Design the fixed part of a drone's outer-rotor motor. It carries the windings and both bearings. Z = 0 is the top of the motor's mount; sizes in mm.
- Mount: flat, 75 across, with a 22.1 bore; four M4 screws come up through it on a 32 circle.
- Stator: 26.05 bore, 18 high, bonded on with its underside at Z = 7.5. Its windings reach 2.5 beyond both faces, from 42.5 across outward.
- Two 8 x 16 x 5 bearings, at Z = 3 to 8 and 22 to 27. A wave spring, 0.8 high when squeezed, lies under the upper one.
- The turning bell is 75 across and starts at Z = 4.
- A three-pole plug, 25 x 6 with round ends, is bonded upright into this part, 24.5 from the axis and midway between two of the screws, its long side tangential.
- Cooling air enters between mount and bell: at least 500 mm2.
- Thrust 85 N upward, through the lower bearing; torque 2.7 N m at the stator.
- Rain and spray drift. 1,200 a year.

Both bearings must share one axis with the stator, so this is a lathe part in 6061-T6, drilled and slotted afterwards.

The lower bearing goes in from below against a shoulder at Z = 8. Thrust pulls it upward into that shoulder, so no ring or glue holds it. Its seat is 15.992 mm, a light press. The upper seat is 16.012 mm, so that bearing can float on its spring.

The stator slides over a 26 mm tube and rests on a 40 mm boss, which also gives the M4 threads 7.5 mm of depth. Bonded over 18 mm, it sees only 0.14 MPa of shear at 2.7 N m.

The flange is 3 mm thick, 1 mm below the bell. Seven 16 mm notches open to its rim. With the slit they admit 7 x 16 x 3 + π x 75 x 1 = 570 mm2 of air. The plug's slot lies in the wider gap between the first notch and the last.

The model, in FreeCAD:

```python
"""Motor base."""

import math
import FreeCAD as App
import Part
from FreeCAD import Vector

GLUE = 0.05
PHASE_R = 24.5
PHASE_PLUG = (25, 6)
MOTOR_D = 75
MOTOR_PCD = 32
MOTOR_PILOT = (22, 2)
BASE_T, BASE_BOSS, BASE_TUBE, BASE_WAY = 3, (40, 7.5), (26, 27), 14
BASE_VENT, BASE_VENT_R = 16, 29  # open to the rim: 570 mm2 with the slit under the bell
BEARING, BEARING_ZS, WAVE_SPRING = (8, 16, 5), (3, 22), (14, 15.8, 0.8)  # 688
SEAT_R = (BEARING[1] - 0.008) / 2
FLOAT_R = (BEARING[1] + 0.012) / 2


def sin(degrees):
    return math.sin(math.radians(degrees))


def cos(degrees):
    return math.cos(math.radians(degrees))


def polar(r, degrees):
    return r * cos(degrees), r * sin(degrees)


def slot(a, b, r):
    """The face of a slot with round ends of radius r about a and b."""
    along = (b - a).normalize() * r
    across = Vector(-along.y, along.x, 0)
    return Part.Face(Part.Wire([
        Part.LineSegment(a - across, b - across).toShape(),
        Part.Arc(b - across, b + along, b + across).toShape(),
        Part.LineSegment(b + across, a + across).toShape(),
        Part.Arc(a + across, a - along, a - across).toShape(),
    ]))


def turned(points):
    """A round piece from its half section (r, z), revolved about Z."""
    outline = [Vector(r, 0, z) for r, z in points]
    face = Part.Face(Part.makePolygon(outline + outline[:1]))
    return face.revolve(Vector(0, 0, 0), Vector(0, 0, 1), 360)


def ring_of(count, pcd, start=0):
    return [polar(pcd / 2, start + 360 * k / count) for k in range(count)]


MOTOR_HOLES = ring_of(4, MOTOR_PCD, 45)
BASE_OUTSIDE = [(MOTOR_PILOT[0] / 2 - 0.4, -MOTOR_PILOT[1]), (MOTOR_PILOT[0] / 2, 0.4 - MOTOR_PILOT[1]), (MOTOR_PILOT[0] / 2, 0),
                (MOTOR_D / 2, 0), (MOTOR_D / 2, BASE_T), (BASE_BOSS[0] / 2, BASE_T), (BASE_BOSS[0] / 2, BASE_BOSS[1]),
                (BASE_TUBE[0] / 2, BASE_BOSS[1]), (BASE_TUBE[0] / 2, BASE_TUBE[1] - 0.5), (BASE_TUBE[0] / 2 - 0.5, BASE_TUBE[1])]
WAVE_Z = BEARING_ZS[1] - WAVE_SPRING[2]  # the upper outer ring floats on a wave spring
BASE_INSIDE = [(FLOAT_R + 0.3, BASE_TUBE[1]), (FLOAT_R, BASE_TUBE[1] - 0.3), (FLOAT_R, WAVE_Z), (BASE_WAY / 2, WAVE_Z),
               (BASE_WAY / 2, BEARING_ZS[0] + BEARING[2]), (SEAT_R, BEARING_ZS[0] + BEARING[2]), (SEAT_R, 0.3 - MOTOR_PILOT[1]), (SEAT_R + 0.3, -MOTOR_PILOT[1])]
BASE_VENTS, PHASE_SLOT = range(60, 301, 40), [size + 2 * GLUE for size in PHASE_PLUG]

base = turned(BASE_OUTSIDE + BASE_INSIDE)
cutters = [Part.makeCylinder(4 / 2, BASE_BOSS[1] + 2, Vector(x, y, -1)) for x, y in MOTOR_HOLES]

half = (PHASE_SLOT[0] - PHASE_SLOT[1]) / 2
openings = [slot(Vector(PHASE_R, -half, 0), Vector(PHASE_R, half, 0), PHASE_SLOT[1] / 2)]
for angle in BASE_VENTS:
    openings.append(slot(Vector(*polar(BASE_VENT_R, angle), 0), Vector(*polar(MOTOR_D / 2, angle), 0), BASE_VENT / 2))
cutters += [face.extrude(Vector(0, 0, BASE_T)) for face in openings]

result = base.cut(cutters).removeSplitter()
Part.show(result)
```
